- Joins a thin formed arm shell to the flat metal spine inside it, near the shoulder.
- Spine: 4 mm thick and flat here, with two 3.4 mm holes 30 mm apart across the arm.
- Shell: ABS, its domed inner face 27.2 mm above the spine's outer face at mid-width, falling to 25.7 mm at 20 mm to either side. This part is bonded to it before the arm is closed.
- Fixing: two 2.9 x 13 tapping screws from the spine's far side. The shell must come off again for repair.
- Load: half of a 50 N pull along the arm. The other half goes through a second joint further down.
- Indoors; 400 a year.

One end must be flat and the other must follow a dome curved in both directions. Milling that face 400 times would be slow, and printing in nylon powder gives it directly. PA12 also takes tapping screws without inserts.

The boss is a slot shape, 12 wide and 42 long, set across the arm so that one piece serves both screws. It is about 27 mm tall in the middle.

Its upper face follows the shell's inner face at 0.2 mm, which is the bond line. With about 470 mm² of bond, a 25 N pull gives only 0.05 MPa in shear. The pull also tips the boss, which is 27 mm tall but only 12 wide along the arm. At worst the bond takes all of that moment: 25 x 27 = 675 N mm on a section modulus of 890 mm³, or 0.76 MPa at its edges. A structural adhesive on roughened nylon and ABS bears a few MPa, so the bond holds.

Two 2.3 mm holes, 10.5 deep, take the screws, which reach 9 mm past the spine. The boss is solid, because it is small.

The part in CadQuery (millimetres):

```python
"""Upper arm boss. x points up the arm, and z = 0 is the spine's inner face, so the flat end lies on the outer face at z = 4."""

import math
import cadquery as cq

WALL = 3  # of formed ABS
GLUE = 0.2
SPINE_T = 4
ARM_L = 355
ARM_HEAD_R = 50
ARM_TIP_R = 14
ARM_SIDE_R = 1100
ARM_STRAIGHT, ARM_CURVE_R, ARM_CROWN, ARM_RIM = 100, 774, 0.46, 10.5  # it hangs straight so far, then curves in; crown over half width; rim height
ARM_BOSSES = [(70, 15), (240, 9)]  # down the arm, half pitch of the screws
SIDES = (1, -1)


def sin(degrees):
    return math.sin(math.radians(degrees))


def cos(degrees):
    return math.cos(math.radians(degrees))


def on_arm(down):
    """A place on the inner face of the arm, so far down from the shoulder; in the arm, x is up and z outward."""
    angle = math.degrees(math.asin(max(down - ARM_STRAIGHT, 0) / ARM_CURVE_R))
    return cq.Location((-down, 0, ARM_CURVE_R * (cos(angle) - 1))) * cq.Location((0, 0, 0), (0, 1, 0), -angle)


def sunk(rows, wall):
    """The rows of a surface, moved in by wall along its normals."""
    def way(line, k):
        before, after = line[max(k - 1, 0)], line[min(k + 1, len(line) - 1)]
        return sum((step.normalized() for step in (line[k] - before, after - line[k]) if step.Length), cq.Vector())

    columns = list(zip(*rows))
    return [[p - way(row, j).cross(way(columns[j], i)).normalized() * wall for j, p in enumerate(row)] for i, row in enumerate(rows)]


def curve(points):
    return cq.Edge.makeSpline(points, parameters=list(range(len(points))))


ARM_TIP = ARM_L - ARM_TIP_R
ARM_BULGE = ((ARM_SIDE_R - ARM_HEAD_R) ** 2 - (ARM_SIDE_R - ARM_TIP_R) ** 2 + ARM_TIP ** 2) / (2 * ARM_TIP)
ARM_SIDE_CENTRE = cq.Vector(-ARM_BULGE, -math.sqrt((ARM_SIDE_R - ARM_HEAD_R) ** 2 - ARM_BULGE ** 2))


def arm_half_width(down):
    return ARM_SIDE_CENTRE.y + math.sqrt(ARM_SIDE_R ** 2 - (min(max(down, 0), ARM_TIP) - ARM_BULGE) ** 2)


def arm_body(wall):
    """A crown over the outline, which runs on past it to a skirt."""
    past, floor, rows = 5, -80 - wall, []
    downs = [-(ARM_HEAD_R + past) * cos(a) for a in range(12, 90, 9)] + [ARM_TIP * k / 22 for k in range(23)] + [ARM_TIP + (ARM_TIP_R + past) * cos(a) for a in (65, 45, 30, 18)]
    for down in downs:
        half, beyond = arm_half_width(down), down - min(max(down, 0), ARM_TIP)
        z = on_arm(down).toTuple()[0][2]
        row = []
        for k in range(-8, 9):
            y = math.sqrt((half + past) ** 2 - beyond ** 2) * sin(k * 9) / sin(72)
            out = math.hypot(y, beyond) / half
            fall = 0.3 * out ** 2 + 0.7 * out ** 4 if out < 1 else 1 + 3.4 * (out - 1)
            row.append(cq.Vector(-down, y, z + ARM_RIM + ARM_CROWN * half * (1 - fall)))
        rows.append(row)
    wires = []
    for k, row in enumerate(sunk(rows, wall)):
        if k in (0, len(rows) - 1):
            row = [cq.Vector(row[8].x, p.y, p.z) for p in row]
        feet = [cq.Vector(p.x, p.y + side * 6, floor) for p, side in ((row[-1], 1), (row[0], -1))]
        corners = [row[-1], *feet, row[0]]
        skirt = [cq.Edge.makeLine(a, b) for a, b in zip(corners, corners[1:])]
        wires.append(cq.Wire.assembleEdges([curve(row), *skirt]))
    return cq.Solid.makeLoft(wires)


def arm_boss(down, pitch):
    body = arm_body(WALL + GLUE).moved(on_arm(down).inverse)
    return (
        cq.Workplane("XY", origin=(0, 0, SPINE_T))
        .slot2D(2 * pitch + 12, 12, 90)
        .extrude(ARM_HEAD_R)
        .intersect(cq.Workplane(obj=body))
        .pushPoints([(0, side * pitch) for side in SIDES])
        .circle(2.3 / 2)
        .cutBlind(10.5)
    )


result = arm_boss(*ARM_BOSSES[0])
```
